Design the flexible toothed cup of a 100 to 1 strain wave gear, 3,000 a year. z = 0 is its seat on the output ring, and the open end points down.

- Output ring: 20 mm H5 pilot bore above z = 0. Eight M6 screws on 30 mm come from inside the cup, with a loose 40 mm clamp ring under their heads, which its own 18.9 mm spigot, 2 mm high, centres in the cup. Between them are four 3 mm m6 dowels on 26 mm, which must sit tight.
- Wave bearing: 61 mm outside, 9 mm wide, centred at z = -27.45. It slides in and bends the rim 0.3 mm out and in, twice a turn.
- Fixed ring gear: 202 teeth, tips on 63.1 mm, pitch circle 63.6 mm, from z = -21.5 to -34. The cup must fall back two teeth per turn. Above the teeth the housing's bore is 66 mm.
- An M5 screw is tightened through the cup's centre, so keep at least 12 mm open. Meanwhile a pin spanner holds the input hub by two 4 mm holes on 16 mm, and it must pass the cup's centre too.

Input runs at 2,000 r/min, at most 5,600. Torque is 70 N m steady, 163 N m at starts and 295 N m in a collision.

With 240,000 bends an hour the cup must last without limit, so it is forged from 42CrMo4 and tempered. The bore is finished first; the thin wall is then turned, and the teeth hobbed, on a plug that supports it.

There are 200 teeth, 12 mm wide, with tips on 63.4 mm. Lifted by 0.3 mm, they engage the ring by 0.45 mm. The flanks taper by 0.04 mm toward the open end, where the cup flares most.

The rim is 0.6 mm thick under the teeth and the barrel 0.4 mm, so that bending stays cheap: about 59 MPa in the rim, before the notch effect of the tooth roots. The diaphragm thins from 0.8 mm at the 41 mm boss to 0.4 mm at 53 mm diameter. There 295 N m causes 295,000 / (2π x 26.5² x 0.4) = 167 MPa of shear.

The boss has its own 19.99 mm spigot, a 16 mm centre bore, and a shallow seat for the clamp ring. Its dowel holes are reamed through the output ring it will live with.

The 16 mm bore passes the M5 screw, but not the pin spanner, which is 16 + 4 = 20 mm across its pins. The 19.99 mm spigot leaves no room to widen the bore by 4 mm, so the designer of the hub's end plate is asked to make its spanner holes 3 mm on 12 mm. The spanner is then 12 + 3 = 15 mm across its pins and passes the bore with 0.5 mm to spare on each side, and the 12 - 3 = 9 mm between the pins still clears the screw's 8.5 mm head.

The model, in FreeCAD:

```python
"""Flexspline. The cup as it is cut, round; in the unit the wave bearing bends its rim oval, 0.3 mm out and in."""

import math
import FreeCAD as App
import Part
from FreeCAD import Vector

LEAD = 0.5  # lead-in chamfer of registers and bores
BREAK = 0.3  # broken edge
SLIP = 0.01  # clearance of a register, off the spigot's diameter
CUP_TEETH = 200
PITCH_D = 63  # of the cup, as it works
MODULE, HOB_ANGLE = 0.3, 14.5
TOOTH_T = 0.4  # on the pitch circle
CUP_TIP_D, CUP_ROOT_D, CUP_FILLET_H = 63.4, 62.2, 0.3
RIM_RELIEF, RIM_RELIEF_L = 0.04, 8  # the cup flares, and lifts its rim most: toward the rim each flank tapers by this much, over this length
TIP_RELIEF = 0.08  # its teeth lift least at their inner end: the tips fall by this much over the rest of their length
PILOT_D = 20  # within H7; centres the user's output part at one end, and the cup at the other
OUTPUT_HOLES = 8
OUTPUT_ANGLE = 180 / OUTPUT_HOLES
CUP_SCREW_PCD, CUP_SCREWS = 30, 8
CUP_SCREW_HOLE = 6.4
DOWEL_PCD = 26
DOWELS = 4
DOWEL_D = 3
DOWEL_ANGLE = 3 * OUTPUT_ANGLE
DOWEL_HOLE = DOWEL_D - 0.02  # the cup's holes, reamed through those of its own ring, and tight too
CUP_L = 33.5
CUP_BORE, CUP_WALL = 61, 0.4
CUP_CORNER_R = 1.2  # inside
BOSS_D, BOSS_T = 41, 3.5
CUP_SPIGOT_H, CENTRE_BORE = 2.5, 16  # its own pilot in the output ring, whose end shows in the bore
DIAPHRAGM_ROOT_T, DIAPHRAGM_TAPER_D, DIAPHRAGM_R = 0.8, 53, 1  # it thins from the boss to the cup's wall thickness
CUP_TEETH_W, CUP_RAMP, CUP_RAMP_R = 12, 2, 4  # full teeth, their run-out, and its blend into the barrel
CLAMP_SEAT_D, CLAMP_SEAT_DEPTH = 19, 2.2

ORIGIN, AXIS = Vector(0, 0, 0), Vector(0, 0, 1)


def half_section(*corners):
    """Half section of a round piece through (diameter, z) corners; a third number chamfers that corner, or rounds it if negative."""
    points = [Vector(c[0] / 2, 0, c[1]) for c in corners]
    bends = []  # start, edge and end of each corner
    for i, c in enumerate(corners):
        p = points[i]
        if len(c) < 3:
            bends.append((p, None, p))
            continue
        size = c[2]
        a = (points[i - 1] - p).normalize()
        b = (points[(i + 1) % len(points)] - p).normalize()
        if size > 0:
            start, end = p + a * size, p + b * size
            edge = Part.LineSegment(start, end).toShape()
        else:
            radius, half = -size, a.getAngle(b) / 2
            start, end = p + a * (radius / math.tan(half)), p + b * (radius / math.tan(half))
            middle = p + (a + b).normalize() * (radius / math.sin(half) - radius)
            edge = Part.Arc(start, middle, end).toShape()
        bends.append((start, edge, end))
    edges = []
    for i, (start, edge, end) in enumerate(bends):
        edges.append(Part.LineSegment(bends[i - 1][2], start).toShape())
        if edge is not None:
            edges.append(edge)
    return Part.Face(Part.Wire(edges))


def involute(d):
    """Angle by which a flank of the cup has unwound from its base circle at this diameter."""
    angle = math.acos(MODULE * CUP_TEETH * math.cos(math.radians(HOB_ANGLE)) / d)
    return math.tan(angle) - angle


def cup_flank(d, relief=0):
    """Point of the cup's flank at this diameter, beside the gap that lies on +x."""
    angle = math.pi / CUP_TEETH - (TOOTH_T - 2 * relief) / PITCH_D + involute(d) - involute(PITCH_D)
    return d / 2 * math.cos(angle), d / 2 * math.sin(angle)


def bezier(*poles):
    """Bezier edge through its end poles."""
    curve = Part.BezierCurve()
    curve.setPoles(list(poles))
    return curve.toShape()


def cup_gap(z, relief):
    """One gap between the cup's teeth; its flanks blend into the root as the hob's round tip leaves them."""
    flank = [cup_flank(d, relief) for d in (CUP_TIP_D + 0.1, PITCH_D, CUP_ROOT_D + 2 * CUP_FILLET_H, CUP_ROOT_D)]
    tip, middle, foot, corner = (Vector(x, y, z) for x, y in flank)
    tip2, middle2, foot2, corner2 = (Vector(x, -y, z) for x, y in flank)
    root = Vector(CUP_ROOT_D / 2, 0, z)
    return Part.Wire([
        Part.Arc(tip, middle, foot).toShape(),
        bezier(foot, corner, root),
        bezier(root, corner2, foot2),
        Part.Arc(foot2, middle2, tip2).toShape(),
        Part.LineSegment(tip2, tip).toShape(),
    ])


def polar_holes(pcd, count, d, start=0):
    """Drills through the boss, evenly spaced on a pitch circle."""
    drill = Part.makeCylinder(d / 2, BOSS_T + 2, Vector(pcd / 2, 0, -BOSS_T - 1))
    return [drill.rotated(ORIGIN, AXIS, start + i * 360 / count) for i in range(count)]


barrel_d, spigot_d = CUP_BORE + 2 * CUP_WALL, PILOT_D - SLIP
crest_z, teeth_z, seat_z = RIM_RELIEF_L - CUP_L, CUP_TEETH_W - CUP_L, CLAMP_SEAT_DEPTH - BOSS_T
sections = [cup_gap(-CUP_L, RIM_RELIEF), cup_gap(crest_z, 0), cup_gap(teeth_z + CUP_RAMP, 0)]
gap = Part.makeLoft(sections, True, True)

cup = half_section(
    (CENTRE_BORE, CUP_SPIGOT_H, LEAD), (spigot_d, CUP_SPIGOT_H, BREAK), (spigot_d, 0), (BOSS_D, 0, BREAK), (BOSS_D, DIAPHRAGM_ROOT_T - BOSS_T, -DIAPHRAGM_R),
    (DIAPHRAGM_TAPER_D, CUP_WALL - BOSS_T), (barrel_d, CUP_WALL - BOSS_T, -(CUP_CORNER_R + CUP_WALL)),
    (barrel_d, teeth_z + CUP_RAMP, -CUP_RAMP_R), (CUP_TIP_D - 2 * TIP_RELIEF, teeth_z), (CUP_TIP_D, crest_z), (CUP_TIP_D, -CUP_L, BREAK),
    (CUP_BORE, -CUP_L, BREAK), (CUP_BORE, -BOSS_T, -CUP_CORNER_R), (CLAMP_SEAT_D, -BOSS_T, BREAK), (CLAMP_SEAT_D, seat_z), (CENTRE_BORE, seat_z),
).revolve(ORIGIN, AXIS, 360)
cup = cup.rotated(ORIGIN, AXIS, 180 / CUP_TEETH + 0.05)  # the seam falls in a gap, so it splits no tooth

cup = cup.cut(polar_holes(CUP_SCREW_PCD, CUP_SCREWS, CUP_SCREW_HOLE) + polar_holes(DOWEL_PCD, DOWELS, DOWEL_HOLE, DOWEL_ANGLE))
cup = cup.cut([gap.rotated(ORIGIN, AXIS, (180 + i * 360) / CUP_TEETH) for i in range(CUP_TEETH)])

result = cup
Part.show(result)
```
